A track sprocket consists of two discs held 28 mm apart by three standoffs. In the middle, a hub shank 7.7 mm across runs through both discs, and an M4 screw at its end pulls the outer disc toward the inner one with up to 2 kN. Without support there, the discs would dish inward.

Please design the spacer that takes this force. It sits around the shank and bears on the discs, whose centre holes are 8 mm across. The nearest corners of the standoffs are 7.8 mm from the axis. The spacer turns with the sprocket and carries no torque of its own. We need 1,000 a year, as cheaply as possible.

A plain tube does this job. Its bore is 8 mm, which slips over the 7.7 mm shank and matches the discs' holes, so the whole end face bears on metal.

With an outside diameter of 10 mm the section is 28 mm², and the screw's 2 kN presses it with about 71 MPa. That is under a third of the yield of 6061-T6. It also leaves 2.8 mm to the standoffs.

The length matters most: 28 mm, the same as the standoffs. A shorter sleeve would let the discs dish, and a longer one would push them apart in the middle. So drawn tube is parted off and both ends are faced on the lathe, rather than left as sawn.

The part in build123d (millimetres):

```python
"""Sprocket sleeve."""

from build123d import *

SPROCKET_GAP = 28
DRIVE_HOLE_D = 8
SLEEVE_D = 10  # between the discs, where the hub's screw clamps them

with BuildPart() as sleeve:
    Cylinder(SLEEVE_D / 2, SPROCKET_GAP)
    Hole(DRIVE_HOLE_D / 2)

result = sleeve.part
```
